- Woven cover for the outside of the upper half of a cabinet's back, in sun and rain.
- The frame is 1,154 mm wide and 453.5 mm high, of 20 mm square tube. The datum is its lower left corner.
- M6 bolts pass out through both ends at heights of 126.75 and 326.75 mm, in the middle of the tube. They draw the ends against nut heads, 13 mm across, on the cabinet's side frames.
- Three nut heads, 13 mm across and 1.5 mm high, stand on the underside at 177, 577 and 977 mm. The lower back panel is drawn up against them.
- The gap to the lower frame is 3 mm, shared equally with that frame's own cover.
- No load beyond wind, the tension that keeps it flat and the clamp of the bolts at its ends.
- Annual quantity: 10,000.

Its share of the gap makes the cover 1.5 mm thick. I use woven UV-stable polyethylene mat, cut with fused edges, folded round all four sides and laced on the side that faces into the cabinet. It reaches 18.5 mm in over the tubes there, which gives the lacing a firm hold.

Along the lower edge three notches, 15 mm wide, leave out both the edge and the fold behind it. The 1.5 mm nut heads then lie level with the 1.5 mm weave, and the lower panel meets metal there and does not squeeze this mat.

At each end two 8 mm eyes let the M6 bolts through with 1 mm of room all round. The mat is clamped there between its own tube and the nut heads on the side frame. Polyethylene creeps under such a load, so the buyer should tighten these bolts again after the first weeks. The corners are left open, so the mat does not bunch up there.

CAD program (CadQuery, mm):

```python
"""Upper back wicker.

The origin is the middle of the frame's outer face, and +Y points down in the cabinet.
"""

import cadquery as cq

BIG = 20  # the square tubes of the frames
CORNER = 1.5
WICKER = 1.5  # thickness of the weave
WIDTH = 1200
HEIGHT = 995
GAP = 2 * WICKER  # between two frames: the bolts draw weave against weave
BASE_Z = 95
INNER_W = WIDTH - 2 * (BIG + GAP)
PANEL_Z = BASE_Z - BIG / 2  # lower edge of the sides and the back
BACK_H = (HEIGHT - PANEL_Z - GAP) / 2  # the back is in two halves
BOLT_HOLE = 8
NUT_HEAD = 13
BACK_ROW = [-100, 100]
SEAM_ROW = [-400, 0, 400]
NOTCH = NUT_HEAD + 2  # left open in the wicker round a bolt
TUCK = BIG - CORNER  # how far the skin reaches in on the back of its frame
TUCK_CUT = TUCK + CORNER + WICKER
EDGE_CUT = CORNER + WICKER
EDGE_Y = BACK_H / 2 + WICKER


def rounded(width, height, radius):
    return cq.Sketch().rect(width, height).vertices().fillet(radius)


def wrap(plane, span, length):
    """Part of a skin that lies on a frame and goes round two of its edges."""
    section = cq.Workplane(plane, origin=(0, 0, -BIG / 2)).workplane(offset=-length / 2)
    outer = section.placeSketch(
        rounded(span + 2 * WICKER, BIG + 2 * WICKER, CORNER + WICKER)
    ).extrude(length)
    inner = section.placeSketch(rounded(span, BIG, CORNER)).extrude(length)
    opening = section.center(0, -BIG / 2).rect(span - 2 * TUCK, 2 * WICKER).extrude(length)
    return outer.cut(inner).cut(opening)


# at the corners, the upper and lower tucks run through
corners = (
    cq.Workplane("XY", origin=(0, 0, -BIG))
    .pushPoints([(0, EDGE_Y - TUCK_CUT / 2), (0, TUCK_CUT / 2 - EDGE_Y)])
    .box(2 * INNER_W, TUCK_CUT, 2 * CORNER)
)
skin = (
    wrap("XZ", INNER_W, BACK_H - 2 * CORNER)
    .cut(corners)
    .union(wrap("YZ", BACK_H, INNER_W - 2 * CORNER))
)

# notches in the cover's lower edge, which lies at +Y, through all of the wrap
behind = (
    cq.Workplane("XY", origin=(0, 0, -BIG))
    .pushPoints([(x, EDGE_Y - TUCK_CUT / 2) for x in SEAM_ROW])
    .box(NOTCH, TUCK_CUT, 2 * CORNER)
)
edge = (
    cq.Workplane("XY", origin=(0, 0, -BIG))
    .pushPoints([(x, EDGE_Y - EDGE_CUT / 2) for x in SEAM_ROW])
    .box(NOTCH, EDGE_CUT, 3 * BIG)
)

# eyes for the bolts in both sides
eyes = (
    cq.Workplane("YZ", origin=(-INNER_W, 0, -BIG / 2))
    .pushPoints([(y, 0) for y in BACK_ROW])
    .circle(BOLT_HOLE / 2)
    .extrude(2 * INNER_W)
)

result = skin.cut(behind).cut(edge).cut(eyes)
```
